A moulded plastic propeller blade needs a strong core at its root, to carry its pull into the folding pivot. Distances run from the pivot's axis along the blade.
- Pivot: a steel bush of 7.94 mm diameter, on which the blade folds.
- Above and below, a spring and a washer of 15 and 16 mm diameter press on the root, which is 8 mm high there.
- The plastic round the core is 18.5 mm wide and 7.4 mm thick at 20 mm, then 21 wide and 6.4 thick at 35 mm. It must close round the core.
- Pull at top speed: 2.2 kN, with some flapping.
- The plastic must hold even if it doesn't stick to the core.
- 1,600 a year.

Since adhesion can't be counted on, the plastic has to lock through the metal. Two 6 mm holes, at 20 and 29 mm, fill during moulding. The two plugs shear at four faces: 2,200 / (4 x 28.3) = 19 MPa.

The web is 3.5 mm thick, which leaves plastic above and below it. It narrows from 14 to 11 mm. The whole pull passes the first hole, where (14 - 6) x 3.5 = 28 mm² bears 79 MPa, an easy load for 7075-T6.

The eye is 16 mm across and the full 8 mm high, so spring and washer press on metal and not on plastic that creeps. It bears 2,200 / 64 = 34 MPa. A 2 mm radius softens the step to the web, where flapping would start a crack.

It is milled from both sides. The 8 mm bore is reamed, with a lead-in for the bush.

The part in CadQuery (millimetres):

```python
"""Blade tang."""

import cadquery as cq

LEAD_IN = 0.4
TANG_EYE_D, TANG_T, TANG_W, TANG_KEYS, TANG_KEY_D, TANG_BLEND = 16, 3.5, (14, 11), (20, 29), 6, 2
BLADE_ROOT_T = 8
BLADE_BUSH_D = 8


def tang_form():
    """What the plastic of a blade closes round"""
    tip = cq.Workplane("XY").center(TANG_KEYS[-1], 0).circle(TANG_W[1] / 2).extrude(TANG_T / 2, both=True)
    eye = cq.Workplane("XY").circle(TANG_EYE_D / 2).extrude(BLADE_ROOT_T / 2, both=True)
    return (
        cq.Workplane("XY")
        .polyline([(0, -TANG_W[0] / 2), (TANG_KEYS[0], -TANG_W[0] / 2), (TANG_KEYS[-1], -TANG_W[1] / 2),
                   (TANG_KEYS[-1], TANG_W[1] / 2), (TANG_KEYS[0], TANG_W[0] / 2), (0, TANG_W[0] / 2)])
        .close()
        .extrude(TANG_T / 2, both=True)
        .union(tip)
        .faces(">Z").workplane(origin=(0, 0, 0))
        .pushPoints([(x, 0) for x in TANG_KEYS])
        .hole(TANG_KEY_D)
        .union(eye)
        .edges()
        .filter(lambda e: e.geomType() == "CIRCLE"
                and abs(e.radius() - TANG_EYE_D / 2) < 1e-3
                and abs(abs(e.Center().z) - TANG_T / 2) < 1e-3)
        .fillet(TANG_BLEND)
    )


# A bore with a lead-in chamfer.
result = (
    tang_form()
    .faces(">Z").workplane(origin=(0, 0, 0))
    .hole(BLADE_BUSH_D)
    .faces(">Z").edges(cq.selectors.RadiusNthSelector(0))
    .chamfer(LEAD_IN)
)
```
